- Left arm of a robot's jaw: a servo pulls it, and the jaw hangs from its end. 100 a year.
- Datum: jaw hinge, seen from the left side; heights measured outward from the side wall of the head base; mm.
- Hinge: flanged plastic bush, 5.5 outside, 4 long, flange 9.5 across lying on the outer face at height 10.5.
- Jaw: slides up along the arm, which points down and 32° forward. Its fork is 8.1 wide and 11 long, with a round end centred 36.5 from the hinge. Screws of 2.2 mm enter from outside at 30.5 and 36.5.
- Servo: shaft 20.6 behind and 18 above the hinge, horn 7 long from height 6.3 to 9.3. The link is 17.6 between centres, runs outside the horn, and takes a screw with a 2 x 4 thread.
- The jaw opens 20°. Skin tension needs up to 0.45 N·m from this side.
- Servo torque 0.12 N·m rated, 0.36 stalled.

The servo has to be geared up almost four times to reach 0.45 N·m. A tail 28 mm long against the 7 mm horn gives 4:1 and 0.48 N·m rated. It points backward, 10° below level, so the link from the servo above pulls it nearly square. Opening 20° moves its pin 9.7 mm, which the horn covers in about 90°.

The arm is 8 mm wide, leaving 0.1 mm in the jaw's fork: the fork's cheeks carry the torque, and the screws only hold the jaw on. It is 4.2 mm thick, with bosses that give the screws 5 mm. At 4:1 a stall puts 1.44 N·m into it, 32 MPa; rated load makes 11. With the mouth shut the leverage is about 7.5:1 and a stall could make 60, too much for PA12, so the servo's current must be limited.

A web fills the corner between arm and tail. The tail is 3 mm thick with its outer face level with the horn's, so the link runs true. It is printed flat in PA12 powder, and the bush's seat is reamed.

CAD program (OpenSCAD, mm):

```openscad
// Jaw lever. The left arm, with the tail that the link pulls.

$fn = 96;

FS_COLLAR = 6;
BUSH_D = 5.5;
BUSH_FLANGE = 9.5;
EAR_GRIP = 5;
PILOT_2 = 1.6;
PILOT_22 = 1.75;
SIDE_X = 33.5;
JAW_PAD_X = 44;
JAW_ARM_W = 8;
JAW_TAIL = 28;
JAW_TAIL_DIP = 10;
JAW_ARM_ANGLE = 32;  // degrees forward of plumb
JAW_ARM_HOLES = [30.5, 36.5];
HUB_LOW = FS_COLLAR + 0.3;
ARM_TOP = 9.3;
BOSS_D = 5.4;
BOSS_L = 4.2;

face = JAW_PAD_X - SIDE_X;
turn = 90 + JAW_ARM_ANGLE - JAW_TAIL_DIP;
pin = JAW_TAIL * [cos(turn), sin(turn)];
web = JAW_ARM_HOLES[0] - BOSS_D;
eps = 0.01;

// A flat bar with round ends, from the jaw's axis to p.
module bar(p) {
    hull() {
        circle(d = JAW_ARM_W);
        translate(p) circle(d = JAW_ARM_W);
    }
}

// About the jaw's axis, with z = 0 on the side of the head base.
// x runs down along the arm, 32 degrees forward of plumb.
module jaw_shank() {
    translate([0, 0, HUB_LOW])
        linear_extrude(face - HUB_LOW) {
            circle(d = BUSH_FLANGE + 2);
            bar([JAW_ARM_HOLES[1], 0]);
        }
    for (r = JAW_ARM_HOLES)
        translate([r, 0, face - EAR_GRIP])
            cylinder(d = BOSS_D, h = EAR_GRIP);
}

// The tail, its web to the arm and the boss for the link's pin.
module tail() {
    translate([0, 0, HUB_LOW])
        linear_extrude(ARM_TOP - HUB_LOW) {
            bar(pin);
            polygon([[0, 0], [web, 0], [web, JAW_ARM_W / 2], pin]);
        }
    translate([pin[0], pin[1], ARM_TOP - BOSS_L])
        cylinder(d = JAW_ARM_W, h = BOSS_L);
}

difference() {
    union() {
        jaw_shank();
        tail();
    }
    // bush
    cylinder(d = BUSH_D, h = face + eps);
    // pilot holes in the arm
    for (r = JAW_ARM_HOLES)
        translate([r, 0, 0])
            cylinder(d = PILOT_22, h = face + eps);
    // pilot hole for the link's pin
    translate(concat(pin, 0))
        cylinder(d = PILOT_2, h = ARM_TOP + eps);
}
```
